Two of these close round the bottom of a flying pressure tank and stand it on four uprights. The datum is the top of the uprights' feet, on the tank's axis; angles run from the line where the halves meet.

- Tank: a cylinder of 144 mm from 4 to 22 mm above the datum. Below that it curves inwards; above, it flares out to 150 mm.
- Uprights: two for each half, at 60 and 150 degrees. Each foot has two 5.5 mm holes at a radius of 89 mm, 9 mm either side of its middle, and screws come up through them with 6 mm to spare.
- Room: the uprights' backs start 100.5 mm from the axis. Their feet reach in to 81 mm from it, and so does a rib on each back, 8 mm wide, from 10 mm above the datum upwards.
- Load: a hard catch pushes the filled tank down with about 2.4 kN, shared by the two halves.
- The tank's diameter varies a little, and it must be held tight all the same. It comes out for inspection.
- Splashes of peroxide. Four halves a year.

I mill each half from 6061 plate and anodise it. A collar 8 mm thick, bored 144 mm, runs from 14 mm below the datum to 22 mm above. It ends where the tank starts to flare, so the flare rests on its edge and the tank can't drop through.

The halves stop 1 mm short of the middle. The 2 mm gap lets the screws pull the ring tight on any tank. At each end is a lug 11 mm thick, one with a plain hole and one with an M4 thread, so two identical halves make a ring. Two screws at 2.5 kN grip with 2 pi x 2.5 x 0.15 = 2.4 kN, as much as the catch brings, and the flare backs them up.

A flange 6 mm thick reaches a radius of 100 mm, 0.5 mm inside the uprights' backs. It rests on their feet and has M5 threads through its full thickness. The lugs stand on top of it, out of the feet's way.

CAD program (FreeCAD, mm):

```python
"""Lower ring half."""

import FreeCAD as App
import Part
from FreeCAD import Vector

UP = Vector(0, 0, 1)
DOWN = Vector(0, 0, -1)
NORTH = Vector(0, 1, 0)
M4 = 4
M5 = 5


def pairs(r, apart, angles, z=0):
    return [App.Rotation(UP, a).multVec(Vector(r, y, z)) for a in angles for y in (-apart, apart)]


DOME_D = 144
RING_D, FLANGE_D, FLANGE_T, RING_GAP, RING_TURN = 160, 200, 6, 2, -60
LOWER_COLLAR = (-14, 22)
RING_SCREW_R = 89
LOWER_SCREWS = 9
LUG_OUT, LUG_T, LUG_H, LUG_SCREW, LUG_R = 96, 11, 9, 88, 3.5

LUG_Z, LUG_BACK = FLANGE_T + LUG_H / 2, RING_GAP / 2 + LUG_T
# All the screw holes run right through the lugs and the flange
LUG_HOLES = [
    Part.makeCylinder(4.5 / 2, LUG_T + 1, Vector(LUG_SCREW, RING_GAP / 2, LUG_Z), NORTH),
    Part.makeCylinder(M4 / 2, LUG_T + 1.5, Vector(-LUG_SCREW, RING_GAP / 2, LUG_Z), NORTH),
]
LOWER_RING_HOLES = [
    Part.makeCylinder(M5 / 2, FLANGE_T + 2, p, DOWN)
    for p in pairs(RING_SCREW_R, LOWER_SCREWS, (-RING_TURN, 90 - RING_TURN), FLANGE_T)
]

bottom = Vector(0, 0, LOWER_COLLAR[0])
height = LOWER_COLLAR[1] - LOWER_COLLAR[0]
collar = Part.makeCylinder(RING_D / 2, height, bottom)
flange = Part.makeCylinder(FLANGE_D / 2, FLANGE_T)
bore = Part.makeCylinder(DOME_D / 2, height, bottom)

# Lugs, rounded where they meet the collar
lugs = Part.makeCylinder(RING_D / 2, LUG_H, Vector(0, 0, FLANGE_T))
lugs = lugs.fuse(Part.makeBox(2 * LUG_OUT, 2 * LUG_BACK, LUG_H, Vector(-LUG_OUT, -LUG_BACK, FLANGE_T)))
lugs = lugs.removeSplitter()
corners = [
    e for e in lugs.Edges
    if e.BoundBox.ZLength > LUG_H / 2 and abs(e.CenterOfMass.x) < RING_D / 2 and e.CenterOfMass.y > 1
]
lugs = lugs.makeFillet(LUG_R, corners)

# The half of the ring north of the gap
half = Part.makeBox(2 * FLANGE_D, FLANGE_D, 2 * FLANGE_D, Vector(-FLANGE_D, RING_GAP / 2, -FLANGE_D))
piece = collar.multiFuse([flange, lugs]).cut(bore).common(half).removeSplitter()

for hole in LUG_HOLES + LOWER_RING_HOLES:
    piece = piece.cut(hole)

result = piece
Part.show(result)
```
